In the two largest joints of a massage robot's arm, this piece passes the torque from the reducer to the next link, and it also carries a cable tube. 400 a year.

Datum: the reducer's output face, z toward the link. That face is 76 mm in diameter with twelve M4 threads on a 57 mm circle. A 3 mm angle pin sits on the same circle, midway between two threads; it is fixed in this piece, and reaches 6 mm into the reducer and 5 mm into the link. The fast input shaft, 35 across, stands 1 mm proud in the middle. Round the rim, the reducer's fixed housing begins 3 mm below the face.

The link's face lies at z 5 and has a 44 H7 bore to centre on. The tube is 20 mm outside, bonded in, and ends at z 9.

The twelve screws run through link and flange and pull 7.5 kN each. The brake puts 224 N m through it when it drops, and can hold 320 at rest. It runs in a sealed joint, indoors.

Torque goes through by friction. Twelve screws at 7.5 kN, a friction of 0.15 and a radius of 28.5 mm hold 385 N m, against 224 when the brake drops and 320 at rest, so a fifth is left in hand. The pin only sets the angle, so its reamed hole is held within 0.02 mm of the centring lip, so as not to fight it.

What remains is a flat, well-centred disc, 5 mm thick. It is turned from 7075, which stands the clamping better than a softer aluminium, then drilled and reamed with driven tools on the lathe, in the clamping that bores the lip. A jig would have more play on the lip than the 0.02 mm that the pin's hole is allowed.

Each side centres itself. Toward the reducer, a lip 2 mm deep reaches over the 76 mm rim, which makes the disc 80 mm across. It ends 1 mm short of the fixed housing. Toward the link, a 44 mm spigot stands 4 mm high.

The spigot also lengthens the bore for the tube to 7.5 mm, enough for a bond that carries no torque. Behind it, a recess 37 wide and 1.5 deep keeps 0.5 mm off the end of the spinning input shaft.

The part in FreeCAD (millimetres):

```python
"""Size 25 output flange. z = 0 is the seat of the reducer's fixed flange, 21 below the output face that is the brief's datum."""

import FreeCAD as App
import Part
from FreeCAD import Vector

LEAD_IN = 0.5
CLEAR = {3: 3.4, 4: 4.5, 5: 5.5, 6: 6.6, 8: 9, 10: 11}
OUTPUT_FLANGE = 5
SLIP = 0.03
OUTPUT_LIP = 2

out_z, shaft_d, out_d, out_pcd, out_n, out_m = 21, 35, 76, 57, 12, 4
link_z = out_z + OUTPUT_FLANGE
pilot_z = link_z + 4


def turned(points):
    """A body of revolution about z through points (radius, z)."""
    section = [Vector(r, 0, z) for r, z in points]
    face = Part.Face(Part.makePolygon(section + section[:1]))
    return face.revolve(Vector(0, 0, 0), Vector(0, 0, 1), 360)


def circle_of(radius, count, z=0, start=0):
    return [App.Rotation(Vector(0, 0, 1), start + 360 * k / count).multVec(Vector(radius, 0, z)) for k in range(count)]


def output_flange_profile():
    bore, pilot, rim = 20 / 2, (44 - SLIP) / 2, out_d / 2 + 2
    lip_z = out_z - OUTPUT_LIP
    return [(out_d / 2, lip_z + 0.3), (out_d / 2 + 0.3, lip_z), (rim, lip_z),
            (rim, link_z - LEAD_IN), (rim - LEAD_IN, link_z), (pilot, link_z),
            (pilot, pilot_z - LEAD_IN), (pilot - LEAD_IN, pilot_z), (bore, pilot_z),
            (bore, out_z + 1.5 + LEAD_IN), (bore + LEAD_IN, out_z + 1.5),
            (shaft_d / 2 + 1, out_z + 1.5), (shaft_d / 2 + 1, out_z), (out_d / 2, out_z)]


def output_flange_holes():
    drilled = [Part.makeCylinder(CLEAR[out_m] / 2, OUTPUT_FLANGE, place)
               for place in circle_of(out_pcd / 2, out_n, out_z, 180 / out_n)]
    dowel = Part.makeCylinder(3 / 2, OUTPUT_FLANGE, Vector(out_pcd / 2, 0, out_z))
    return drilled + [dowel]


flange = turned(output_flange_profile())
flange = flange.cut(output_flange_holes())

result = flange
Part.show(result)
```
